Three parallel bars, one per phase, carry the common current along a gas-filled switchgear tank.

- Current: 1200 A continuous, 12.5 kA for 1 s, 32.5 kA peak. The bars lie side by side, 220 mm apart. The system is 15.5 kV with 95 kV impulse.
- Positions are measured along the tank from its middle. An insulating post with an M12 thread supports the bar from below at +82.
- Each end rests either on a post with an M12 thread at 810, or on a copper flat with M12 threads at 770 and 810. The flat ends in a step at 832. These threads may stand up to 2 mm out of place.
- Copper taps 40 mm wide land on top with M12 bolts. Front phase: -685, -165, 395. Middle phase: -520, 0, 560. Rear phase: -355, 165, 725.
- One piece must serve all three phases. 240 are needed a year.

The current sets the section and the tap positions set the holes. I saw the bar from 60 x 10 mm copper and drill it in a jig, as it has no bends.

- **Section:** 1200 A / 600 mm² is 2.0 A/mm², rising to 2.7 beside a 16 mm hole.
- **Laid flat:** the fault force is 2×10⁻⁷ x 32 500² / 0.22 ≈ 960 N/m, sideways. Over the longest span of 892 mm that makes 95 N·m. The 60 mm width resists it at about 16 MPa; on edge the stress would be some six times higher.
- **Holes:** all nine tap holes and the post hole are 13.5 mm, so any bar fits any phase. They lie on the middle line, where bending stress is least.
- **Ends:** four 16 mm holes give an M12 bolt 2 mm of float each way. At 1660 mm long, the bar stops 2 mm short of each step.
- **Edges:** a 2 mm radius lowers the electric field along the four long edges. The sawn ends are rounded to the same 2 mm, corners included, because on a post they stand free in the gas at full voltage. Left sharp, they would undo what the long edges gain.

The model, in CadQuery:

```python
"""Bus bar."""

import cadquery as cq

CLEAR = {3: 3.4, 4: 4.5, 5: 5.5, 8: 9, 10: 11, 12: 13.5, 16: 18}  # clearance holes
WAY_PITCH, POLE_PITCH = 520, 165
SWITCH_X, FEEDER_X, TAP_X = -WAY_PITCH, 0, WAY_PITCH
POLE_X = (-POLE_PITCH, 0, POLE_PITCH)
BUS_W = 60
BUS_T = 10
BUS_L = 1660
BUS_END_HOLES = (20, 60)
BUS_FLOAT = 16
POST_X = 82
BAR_EDGE = 2
RISER_FOOT = 40


def flat_bar(length, width, thick, holes, hole):
    """Along x, lying on z = 0, with holes on its middle line."""
    return (
        cq.Workplane("XY")
        .rect(length, width)
        .pushPoints([(x, 0) for x in holes])
        .circle(hole / 2)
        .extrude(thick)
    )


def bus_ends(length):
    return [s * (length / 2 - d) for s in (-1, 1) for d in BUS_END_HOLES]


length = BUS_L
holes = [POST_X, *(way + pole for way in (SWITCH_X, FEEDER_X, TAP_X + RISER_FOOT) for pole in POLE_X)]
end_hole = BUS_FLOAT

result = (
    flat_bar(length, BUS_W, BUS_T, holes, CLEAR[12])
    .edges("|X or <X or >X")  # the long edges, and all round both sawn ends
    .fillet(BAR_EDGE)
    .faces(">Z")
    .workplane(origin=(0, 0, 0))
    .pushPoints([(x, 0) for x in bus_ends(length)])
    .hole(end_hole)
)
```
